Behind a 3 mm wall of a stencil printer, a round nut 13.96 mm across and 38 mm long must slide 5 mm either way without turning, driven by a screw of 0.75 mm pitch that places a table within 0.05 mm; this part guides the nut and ends its travel. Distances count from the wall's inner face along the screw's axis: at mid-travel the nut begins at 6 mm, an 8 mm pin stands up from it at 37 mm, and behind it a spring 13 mm across and 21 mm long pushes it towards the wall with 32 to 68 N over the travel. Two M4 screws come through the wall 13.5 mm either side of the axis and reach 9 mm in, the deck's underside lies 9 mm above the axis and meets the wall in a bend of 3 mm inside radius, and 1,800 are needed a year.

Guide, spring seat, anti-turn key and end stop can all be cut into one block, so no separate key or stop has to be lined up. It is milled from 6061-T6, reamed and anodised.

The 14 mm bore gives the nut 0.04 mm of play. Its depth is the sum of what it holds: 6 + 38 + 21 = 65 mm, with a 5 mm floor against the spring.

A round-ended slot in the top lets the pin out. It is 18 mm long, the 8 mm pin plus 5 mm each way, so its ends stop the travel. At 8.2 mm wide it lets the nut turn about 1.4 degrees, worth 0.003 mm of screw advance.

The block is 17 mm high, which clears the deck by 0.5 mm and leaves 1.5 mm over the bore. A 3 mm step along the top front edge clears the bend. Its 38 mm width leaves 4.5 mm between bore and screw holes, which are 12 mm deep.

CAD program (CadQuery, mm):

```python
"""Adjuster housing. Its slot keeps the drive pin upright and ends the travel.

z = 0 is the wall's inner face, the block runs from it to -z, and y points up.
RUNNER_IN and DRIVE_IN count from the wall's outer face, 3 mm further out.
"""

import cadquery as cq

M4 = 4
SHEET = 3
BEND_R = 3
TRAVEL = 5
FLANGE_L = 38
FLANGE_SCREWS = 27
RUNNER_D = 14
RUNNER_L = 38
RUNNER_PIN_AT = 31
RUNNER_IN = SHEET + 1 + TRAVEL
DRIVE_D = 8
GUIDE_W = 8.2
SPRING_L = 21
HOUSING_BORE_L = RUNNER_IN - SHEET + RUNNER_L + SPRING_L
HOUSING_L, HOUSING_H, HOUSING_TAP_L, GUIDE_DEPTH = HOUSING_BORE_L + 5, 17, 12, 3.5
DRIVE_IN = RUNNER_IN + RUNNER_PIN_AT

housing = (
    cq.Workplane("XY", origin=(0, 0, -HOUSING_L))
    .box(FLANGE_L, HOUSING_H, HOUSING_L, centered=(True, True, False))
    .faces(">Z")
    .workplane()
    .hole(RUNNER_D, HOUSING_BORE_L)
    .rarray(FLANGE_SCREWS, 1, 2, 1)
    .hole(M4, HOUSING_TAP_L)
)

# clears the wall's bend
bend = cq.Workplane("XY", origin=(0, HOUSING_H / 2, 0)).box(FLANGE_L, 2 * BEND_R, 2 * BEND_R)

guide = (
    cq.Workplane("ZX")
    .workplane(offset=HOUSING_H / 2)
    .center(SHEET - DRIVE_IN, 0)
    .slot2D(2 * TRAVEL + DRIVE_D, GUIDE_W)
    .extrude(-GUIDE_DEPTH)
)

result = housing.cut(bend).cut(guide)
```
